This unit ends each arm of a toy quadcopter: it holds motor and propeller shaft, and the aircraft lands on it. Datum: propeller axis, x outward, z from the floor, mm.

- Arm: 3 mm square tube, 2 mm bore, axis z = 29, end at x = -21, bonded in with epoxy. Two 0.7 mm motor leads enter it there.
- Motor 8.5 x 20, axis x = -9.93, underside z = 17.5, fitted from above with its 3.84 mm pinion. It reaches 75 °C, needs air, and must pull out by hand.
- A 3 mm shaft in two ball bearings, 6 x 2, between a wheel hub ending at z = 16.25 and a propeller starting at z = 37.65.
- Wheel 17.2 across, z = 13.5 to 15.5.
- Guard collar: 8.1 bore, 10.4 outside, z = 31.5 to 37.4.
- Motor cap on plane z = 34, 1.4 mm screw at x = -23.
- Landing 5.9 N.
- 400,000 a year.

Gear centres and bearings must stay true to each other beside a 75 °C motor. One nylon (PA6) injection moulding does that; ABS would be close to softening.

The bearings press into the two ends of a tube, 18.9 mm apart between centres, each against a shoulder. The tube's top is the 8 mm spigot for the guard. The motor's seat is 8.48 mm over its lowest 2.5 mm, a light grip that a hand overcomes. The socket widens above it and has two 4 × 9 mm windows for air. A 4.5 mm hole passes the pinion.

The arm's socket is 3.08 mm square and 10 mm deep. With the foot 17.5 mm outboard, a landing presses there with 6 × 5.9 × 43.5 / (3 × 10²) = 5 MPa. A well with a curved floor turns the leads into the tube.

The foot is an open loop, tied to the bearing tube by two ribs. A skirt surrounds the wheel, but for a notch toward the foot, and two stubs below it keep rough ground away.

The part in build123d (millimetres):

```python
"""Pod."""

import math
from build123d import *

WALL = 1.0
DRAFT, LEAST_DRAFT = 1.0, 0.6
LEAD_IN = 0.3
GAP = 0.2  # narrows the top of the foot's window, on each side
BEARING_GRIP = 0.07
MOTOR_GRIP = 0.02
BOOM_PLAY = 0.08
SCREW_D = 1.4
PILOT_D = 1.1
BOSS_D = 3.4
BOOM_W = 3
BOOM_Z = 29
BOOM_BORE, BOOM_TIP_X = 2, -21
WIRE_WAY = BOOM_BORE - 0.2  # plastic keeps the leads off the tube's edge
SOCKET_W = BOOM_W + 2 * WALL
SOCKET_BOTTOM, SOCKET_TOP = BOOM_Z - SOCKET_W / 2, BOOM_Z + SOCKET_W / 2
MODULE, PINION_TEETH, GEAR_TEETH = 0.3, 10, 56
MOTOR_X = -(MODULE * (PINION_TEETH + GEAR_TEETH) / 2 + 0.03)
MOTOR_D = 8.5
MOTOR_Z = 17.5
BEARING_D = 6
BEARING_W = 2
PLATE_Z = MOTOR_Z - WALL  # underside of the housing's roof, and of the lower bearing
HOUSING_R, HOUSING_BOTTOM, HOUSING_TOP = 10, 13, 18.5
POD_SPOKES, FOOT_NOTCH = 6, [(6, 1.2), (9, 2.4), (12, 2.4)]  # the foot's loop runs on into the roof, and bares the wheel
FOOT_RIB_W, FOOT_RIB_H, FOOT_RIB_ANGLE = 1.8, 3.5, 20  # two ribs tie the foot's bars to the bearing tube
TUBE_D, TUBE_TOP, COLLAR_Z = 9, 37.4, 31.5
TUBE_WAIST_Z = (PLATE_Z + TUBE_TOP) / 2
TUBE_BORE, SPIGOT_D, CAN_SEAT_H, PINION_HOLE_D = 5.2, 8, 2.5, 4.5
CAN_SOCKET_D, CAN_SOCKET_DRAFT, CAN_SOCKET_LEDGE, CAP_Z = 10.8, 0.8, 0.1, 34
WEB_W, WEB_TOP, COLLAR_WAY = 4.6, COLLAR_Z - 0.5, 4  # above the web, socket and cap are open toward the guard's collar
CAN_WINDOW_W, CAN_WINDOW_Z = 4, (20.5, 29.5)
POD_MOUTH_X, CAP_SCREW_X, WELL_FLOOR_R = -31, -23, 3
MOUTH_BAND_L, MOUTH_BAND_H = 2.5, 0.3
BUTTRESS_X = (15.5, 16)  # foot and head of the buttress under the boom socket
STUB_W, STUB_T, STUB_Z = 4, 1.4, 6.5  # two stubs keep the gear off rough ground
FOOT_SIDE = [(8, HOUSING_BOTTOM), (11.5, HOUSING_BOTTOM), (16.4, 0), (18.6, 0), (13, HOUSING_TOP), (8, HOUSING_TOP)]
FOOT_TOP_W, FOOT_SOLE_W, FOOT_BAR, FOOT_R = 9.5, 14, 2.1, 5.8


def tan(degrees):
    return math.tan(math.radians(degrees))


def both_sides(half):
    """A closed outline from its right half, which is listed anticlockwise."""
    return [*half, *[(-x, y) for x, y in reversed(half)]]


def inset(corners, by):
    """An anticlockwise outline with each side moved inward."""
    moved = []
    for before, here, after in zip([corners[-1], *corners], corners, [*corners[1:], corners[0]]):
        a, b = [Vector(p[1] - q[1], q[0] - p[0]).normalized() for p, q in ((before, here), (here, after))]
        point = Vector(here) + (a + b) * (by / (1 + a.dot(b)))
        moved.append((point.X, point.Y))
    return moved


def skin(sections, ruled=True):
    """A loft through closed outlines in space."""
    return Solid.make_loft([Wire.make_polygon(corners) for corners in sections], ruled)


def block(foot, z0, top, z1):
    """A drafted block from one outline in plan to another."""
    return skin([[(x, y, z) for x, y in outline] for outline, z in ((foot, z0), (top, z1))])


def slab(x0, x1, y0, y1, z0, z1, draft=DRAFT):
    """An oblong that tapers from z0 toward z1."""
    outline = [(x0, y0), (x1, y0), (x1, y1), (x0, y1)]
    return block(outline, z0, inset(outline, abs(z1 - z0) * tan(draft)), z1)


def post(d, z0, z1, draft=DRAFT):
    """A round boss or pin, d across at z0, that tapers toward z1."""
    way = 1 if z1 > z0 else -1
    return Solid.make_cone(d / 2, d / 2 - abs(z1 - z0) * tan(draft), abs(z1 - z0), Plane((0, 0, z0), z_dir=(0, 0, way)))


def way_along(sizes):
    """A passage along x at the booms' height, through (x, width, height)."""
    return skin([[(x, s * w / 2, BOOM_Z + t * h / 2) for s, t in ((-1, -1), (1, -1), (1, 1), (-1, 1))] for x, w, h in sizes])


def square_way(sizes):
    """A square passage, from (x, width) to (x, width)."""
    return way_along([(x, w, w) for x, w in sizes])


def boom_seat(floor, mouth):
    """The socket for a boom, with its lead-in."""
    way = math.copysign(1, mouth - floor)
    return square_way([(floor, BOOM_W + BOOM_PLAY), (mouth - way * LEAD_IN, BOOM_W + BOOM_PLAY), (mouth, BOOM_W + BOOM_PLAY + LEAD_IN)])


def housing_plan(inward, z):
    """The gear housing in plan: a drop round the gear and the motor."""
    big, small = HOUSING_R - inward, CAN_SOCKET_D / 2 + CAN_SOCKET_LEDGE - inward
    c = (big - small) / MOTOR_X
    s = math.sqrt(1 - c * c)
    with BuildSketch(Plane.XY.offset(z)) as plan:
        with BuildLine():
            ThreePointArc((big * c, -big * s), (big, 0), (big * c, big * s))
            Line((big * c, big * s), (MOTOR_X + small * c, small * s))
            ThreePointArc((MOTOR_X + small * c, small * s), (MOTOR_X - small, 0), (MOTOR_X + small * c, -small * s))
            Line((MOTOR_X + small * c, -small * s), (big * c, -big * s))
        make_face()
    return plan.sketch


def loop_foot():
    outline = both_sides([(FOOT_SOLE_W / 2, 0), (FOOT_TOP_W / 2, HOUSING_TOP)])
    sole, top = inset(outline, FOOT_BAR)[:2]
    with BuildPart() as foot:
        with BuildSketch(Plane.XZ) as side:
            Polygon(*FOOT_SIDE, align=None)
            fillet(side.vertices().group_by(Axis.Y)[-1].sort_by(Axis.X)[-1], 2.5)
            fillet(side.vertices().group_by(Axis.Y)[0].sort_by(Axis.X)[-1], 0.7)
        extrude(amount=FOOT_SOLE_W, both=True)
        with BuildSketch(Plane.YZ) as front:
            Polygon(*outline, align=None)
            fillet(front.vertices().group_by(Axis.Y)[0], FOOT_R)
        extrude(amount=2 * HOUSING_R, mode=Mode.INTERSECT)
        with BuildSketch(Plane.YZ) as window:
            Polygon(*both_sides([sole, (top[0] - GAP, HOUSING_TOP)]), align=None)
            fillet(window.vertices().group_by(Axis.Y)[0], FOOT_R - FOOT_BAR)
        extrude(amount=2 * HOUSING_R, mode=Mode.SUBTRACT)
    return foot.part


def can_room():
    """The room for the 8.5 mm motor: a straight seat grips the can's lower end; the cap grips its upper end and holds it down."""
    can = (MOTOR_D - MOTOR_GRIP) / 2
    with BuildPart() as room:
        with BuildSketch(Plane.XZ):
            Polygon((0, PLATE_Z), (PINION_HOLE_D / 2, PLATE_Z), (PINION_HOLE_D / 2, MOTOR_Z), (can, MOTOR_Z), (can, MOTOR_Z + CAN_SEAT_H),
                    (can + 0.05, MOTOR_Z + CAN_SEAT_H + 0.5), (can + 0.2, CAP_Z - LEAD_IN), (can + 0.3, CAP_Z), (0, CAP_Z), align=None)
        revolve(axis=Axis.Z)
    return room.part


seat, slope = (BEARING_D - BEARING_GRIP) / 2, (MOTOR_Z - HOUSING_BOTTOM) * tan(DRAFT)
well = MOTOR_X - CAN_SOCKET_D / 2 - 0.2
with BuildPart() as pod:
    # gear housing: a roof with a skirt below, and a rim and spokes above
    loft([housing_plan(slope, HOUSING_BOTTOM), housing_plan(0, MOTOR_Z)])
    extrude(housing_plan(0, MOTOR_Z), amount=HOUSING_TOP - MOTOR_Z)
    with PolarLocations(HOUSING_R - STUB_T / 2 + 0.4, 2, 90):
        add(skin([[(t * thick / 2, w * wide / 2, z) for t, w in ((-1, -1), (1, -1), (1, 1), (-1, 1))] for z, thick, wide in
                  ((STUB_Z, STUB_T - 0.3, STUB_W / 2), (STUB_Z + 1, STUB_T - 0.25, STUB_W - 0.8), (MOTOR_Z, STUB_T, STUB_W))]))
    add(loop_foot())
    loft([housing_plan(0.9 * WALL - slope, HOUSING_BOTTOM), housing_plan(0.9 * WALL, PLATE_Z)], mode=Mode.SUBTRACT)
    with BuildSketch(Plane.XY.offset(MOTOR_Z)):
        add(housing_plan(WALL, 0))
        with PolarLocations(0, POD_SPOKES):
            Rectangle(HOUSING_R, WALL, align=(Align.MIN, Align.CENTER), mode=Mode.SUBTRACT)
    extrude(amount=HOUSING_TOP - MOTOR_Z, mode=Mode.SUBTRACT)
    rib = [(0, MOTOR_Z), (HOUSING_R + 0.8, MOTOR_Z), (HOUSING_R + 0.8, HOUSING_TOP), (TUBE_D / 2, HOUSING_TOP + FOOT_RIB_H), (0, HOUSING_TOP + FOOT_RIB_H)]
    with Locations(Rot(0, 0, FOOT_RIB_ANGLE), Rot(0, 0, -FOOT_RIB_ANGLE)):
        add(skin([[(x, side * (FOOT_RIB_W / 2 - (z - MOTOR_Z) * tan(2 * DRAFT)), z) for x, z in rib] for side in (-1, 1)]))
    with BuildSketch(Plane.XY.offset(HOUSING_BOTTOM)):
        Polygon(*[(x, -y) for x, y in FOOT_NOTCH], *FOOT_NOTCH[::-1], align=None)
    extrude(amount=TUBE_WAIST_Z - HOUSING_BOTTOM, mode=Mode.SUBTRACT)
    # bearing tube, with a spigot for the guard's collar
    add(post(TUBE_D, MOTOR_Z, COLLAR_Z, LEAST_DRAFT))
    add(post(SPIGOT_D, COLLAR_Z, TUBE_TOP, LEAST_DRAFT))
    chamfer(pod.edges().group_by(Axis.Z)[-1], 0.2)
    # motor socket, and the web that ties it to the tube; the web stays clear of the gate's scar on the guard's collar
    with Locations((MOTOR_X, 0)):
        add(post(CAN_SOCKET_D, MOTOR_Z, CAP_Z, CAN_SOCKET_DRAFT))
    add(slab(MOTOR_X, 0, -WEB_W / 2, WEB_W / 2, MOTOR_Z, WEB_TOP))
    add(slab(MOTOR_X, -TUBE_D / 2, -COLLAR_WAY / 2, COLLAR_WAY / 2, WEB_TOP, CAP_Z, -DRAFT), mode=Mode.SUBTRACT)
    # boom socket, with a band round its mouth and the boss for the cap's screw
    with Locations((POD_MOUTH_X, 0, BOOM_Z)):
        Box(MOTOR_X - POD_MOUTH_X, SOCKET_W, SOCKET_W, align=(Align.MIN, Align.CENTER, Align.CENTER))
    band = SOCKET_W + 2 * MOUTH_BAND_H
    add(square_way([(POD_MOUTH_X, SOCKET_W - MOUTH_BAND_H), (POD_MOUTH_X + 2 * MOUTH_BAND_H, band), (POD_MOUTH_X + MOUTH_BAND_L - MOUTH_BAND_H, band), (POD_MOUTH_X + MOUTH_BAND_L, SOCKET_W - MOUTH_BAND_H)]))
    add(block(both_sides([(SOCKET_W / 2 + 0.12, -MOTOR_X), (SOCKET_W / 2 + 0.12, BUTTRESS_X[0])]), MOTOR_Z,
              both_sides([(SOCKET_W / 2, -MOTOR_X), (SOCKET_W / 2, BUTTRESS_X[1])]), SOCKET_BOTTOM).rotate(Axis.Z, 90))
    with Locations((CAP_SCREW_X, 0)):
        add(post(BOSS_D, SOCKET_TOP, CAP_Z))
    with Locations((CAP_SCREW_X, 0, CAP_Z)):
        CounterSinkHole(PILOT_D / 2, SCREW_D / 2 + 0.1, CAP_Z - BOOM_Z)
    add(boom_seat(BOOM_TIP_X, POD_MOUTH_X), mode=Mode.SUBTRACT)
    # the well for the motor's leads; its curved floor turns them into the boom
    with BuildSketch(Plane.XZ) as chute:
        with Locations((BOOM_TIP_X, BOOM_Z - WIRE_WAY / 2)):
            Rectangle(well - BOOM_TIP_X, SOCKET_TOP - BOOM_Z + WIRE_WAY / 2, align=Align.MIN)
        fillet(chute.vertices().group_by(Axis.Y)[0].sort_by(Axis.X)[-1], WELL_FLOOR_R)
    extrude(amount=WIRE_WAY / 2, both=True, mode=Mode.SUBTRACT)
    # seats of the two MR63 bearings
    with BuildSketch(Plane.XZ):
        Polygon((0, PLATE_Z), (seat + 0.15, PLATE_Z), (seat, PLATE_Z + LEAD_IN), (seat, PLATE_Z + BEARING_W), (TUBE_BORE / 2, PLATE_Z + BEARING_W), (TUBE_BORE / 2 - 0.1, TUBE_WAIST_Z),
                (TUBE_BORE / 2, TUBE_TOP - BEARING_W), (seat, TUBE_TOP - BEARING_W), (seat, TUBE_TOP - LEAD_IN), (seat + 0.15, TUBE_TOP), (0, TUBE_TOP), align=None)
    revolve(axis=Axis.Z, mode=Mode.SUBTRACT)
    # the motor's room, and the windows that cool it
    with Locations((MOTOR_X, 0)):
        add(can_room(), mode=Mode.SUBTRACT)
    with BuildSketch(Plane.XZ):
        with Locations((MOTOR_X, sum(CAN_WINDOW_Z) / 2)):
            RectangleRounded(CAN_WINDOW_W, CAN_WINDOW_Z[1] - CAN_WINDOW_Z[0], 0.6)
    extrude(amount=CAN_SOCKET_D, both=True, mode=Mode.SUBTRACT)

result = pod.part
```
